Under the plastic deck of a sampler we need a stiff member that ties two aluminium end blocks together and supports 60 N of sample racks; 300 a year. Measured from the middle of the deck's front edge, the blocks have M3 threads in their tops at x −70, −30 and 42, y 110 and 662. The deck lies on top and is held by M4 screws from above at x ±74, y 145, 300, 470 and 630. There is 4 mm between the blocks and the deck. A hub 34 mm across, whose top comes level with the blocks' tops, travels along x = 0 from y 159 to 613, with a 4 mm pin 23 mm behind its axis. The pin and a 19 mm post that stands in the hub both rise through the deck. Some acid vapour gets here, and weight matters.

With only 4 mm of height, stiffness has to come from the material, so this is S235 steel plate, laser cut, then tapped, countersunk and powder coated against the vapour. It measures 210 x 570 mm.

A lane 38 mm wide leaves 2 mm either side of the hub, and runs on at the far end for the pin. Six windows, each 46 mm wide, save weight between the deck's screws and leave solid metal round each M4 thread.

At mid-span about 80 mm of width remains. If the plate carried the 60 N alone over 552 mm, the stress would be (60 × 552 / 8) / (80 × 4² / 6) = 19 MPa and the sag about 1.5 mm.

The M3 holes to the blocks are countersunk, so no head stands up under the deck.

The model, in build123d:

```python
"""Structural plate."""

from math import radians, tan
from build123d import *

CLEAR = {3: 3.4, 4: 4.5, 5: 5.5}
SINK = {3: 6.8, 4: 9.0, 5: 11.3}  # for ISO 10642 heads
DRILL_POINT = 118
RACK_X = 74
DECK_SCREWS = [(x, y) for x in (-RACK_X, RACK_X) for y in (145, 300, 470, 630)]  # under the racks
SLOT_W = 22
PIN_WAY = 16
FRAME_T, FRAME_W, FRAME_Y = 4, 210, (102, 672)  # structural plate
BLOCK_T = 12
BLOCK_Y = (116, 656)
BLOCK_HEADS = (-70, -30, 42)
BLOCK_MIDS = (BLOCK_Y[0] - BLOCK_T / 2, BLOCK_Y[1] + BLOCK_T / 2)
BUFFER_H = 3
SLED_L = 80
POST_ENDS = (BLOCK_Y[0] + BUFFER_H + SLED_L / 2, BLOCK_Y[1] - BUFFER_H - SLED_L / 2)
LANE_Y, TRAVEL = sum(POST_ENDS) / 2, POST_ENDS[1] - POST_ENDS[0]
DOWN = (0, 0, -1)
LEFT = (-1, 0, 0)
RIGHT = (1, 0, 0)
FAR = (0, 1, 0)
CUT = Mode.SUBTRACT


def facing(point, way):
    """A place whose z axis points that way."""
    return Location(Plane(point, x_dir=FAR if way in (LEFT, RIGHT) else RIGHT, z_dir=way))


def outline(corners):
    """A polygon of (x, y) or (x, y, corner radius)."""
    if sum(a[0] * b[1] - b[0] * a[1] for a, b in zip(corners, [*corners[1:], corners[0]])) < 0:
        corners = corners[::-1]
    with BuildSketch() as sketch:
        Polygon(*[c[:2] for c in corners], align=None)
        for x, y, radius in (c for c in corners if len(c) == 3):
            fillet(sketch.vertices().sort_by_distance((x, y, 0))[0], radius)
    return sketch.sketch


def turned(section):
    revolve(Plane.XZ * outline(section), Axis.Z)


def holes(points, way, d, depth, mouth=0, then=None, point=False):
    """Holes going that way. mouth: diameter of a 90 degree countersink; then: (d, depth) of a deeper step; point: ends in the drill's cone."""
    section = [(0, 0), (mouth / 2, 0), (d / 2, (mouth - d) / 2), (d / 2, depth)] if mouth else [(0, 0), (d / 2, 0), (d / 2, depth)]
    if then:
        section += [(then[0] / 2, depth), (then[0] / 2, then[1])]
    radius, end = section[-1]
    with BuildPart() as cutter:
        turned(section + [(0, end + point * radius / tan(radians(DRILL_POINT / 2)))])
    with Locations(*[facing(p, way) for p in points]):
        add(cutter.part, mode=CUT)


FRAME_SCREWS = [(x, y) for y in BLOCK_MIDS for x in BLOCK_HEADS]


def at_z(points, z):
    return [(x, y, z) for x, y in points]


def lane(width):
    """The track of the post and of the stop pin behind it."""
    with BuildSketch() as sketch, Locations((0, LANE_Y + PIN_WAY / 2)):
        SlotCenterToCenter(TRAVEL + PIN_WAY, width, rotation=90)
    return sketch.sketch


with BuildPart() as part:
    with BuildSketch():
        with Locations((0, sum(FRAME_Y) / 2)):
            RectangleRounded(FRAME_W, FRAME_Y[1] - FRAME_Y[0], 6)
        for (x, near), (other, far) in zip(DECK_SCREWS, DECK_SCREWS[1:]):
            if x == other:
                with Locations((0.8 * x, (near + far) / 2)):
                    RectangleRounded(46, far - near - 36, 8, mode=CUT)
    extrude(amount=FRAME_T)
    extrude(lane(SLOT_W + 16), FRAME_T, mode=CUT)
    holes(at_z(DECK_SCREWS, FRAME_T), DOWN, 4, FRAME_T)
    holes(at_z(FRAME_SCREWS, FRAME_T), DOWN, CLEAR[3], FRAME_T, SINK[3])

result = part.part
```
